Two ball bearings, 15 x 28 x 7 mm, carry a robot's wrist on a 14.99 mm pin. Their inner rings are clamped by one M6 screw, which pulls with up to 9 kN. Something must pass this pull from one inner ring to the other, or it goes through the balls.

The bearings' inner faces are 82 mm apart, and the inner rings are 19.5 mm across. The part is put in between the bearings before the pin is pushed through. Cables and hoses cross over the middle of it, 11 mm from the pin's axis, and flex there a little. The space is sheltered, but not sealed. Number needed: 150 a year.

This is a plain sleeve in compression, turned from C45 bar in two chuckings.

The length is 82 mm, the distance between the bearings, so the screw clamps rings and sleeve into one solid column. The bore is 15.1 mm, 0.11 mm over the pin, which lets the pin slide through on assembly.

The outside is 19 mm. That stays within the inner rings' 19.5 mm, so it can't rub on a seal, and leaves 1.5 mm to the lines that cross above. The section is π/4 × (19² − 15.1²) = 104 mm², and 9 kN gives 86 MPa, well within C45. Aluminium would carry this too, but steel shortens less under the screw. The outer edges have 0.3 mm chamfers.

The model, in CadQuery:

```python
"""Pivot spacer."""

import cadquery as cq

PIVOT_BEARING = (15, 28, 7)
PIVOT_SEAT = 19
WRIST_HALF = 48

SPACER_HALF = WRIST_HALF - PIVOT_BEARING[2]
SPACER_BORE = PIVOT_BEARING[0] + 0.1

# Takes the pivot screw's pull from inner ring to inner ring
spacer = (
    cq.Workplane("XY")
    .cylinder(2 * SPACER_HALF, PIVOT_SEAT / 2)
    .faces("|Z")
    .edges()
    .chamfer(0.3)
    .faces(">Z")
    .workplane()
    .hole(SPACER_BORE)
)

result = spacer
```
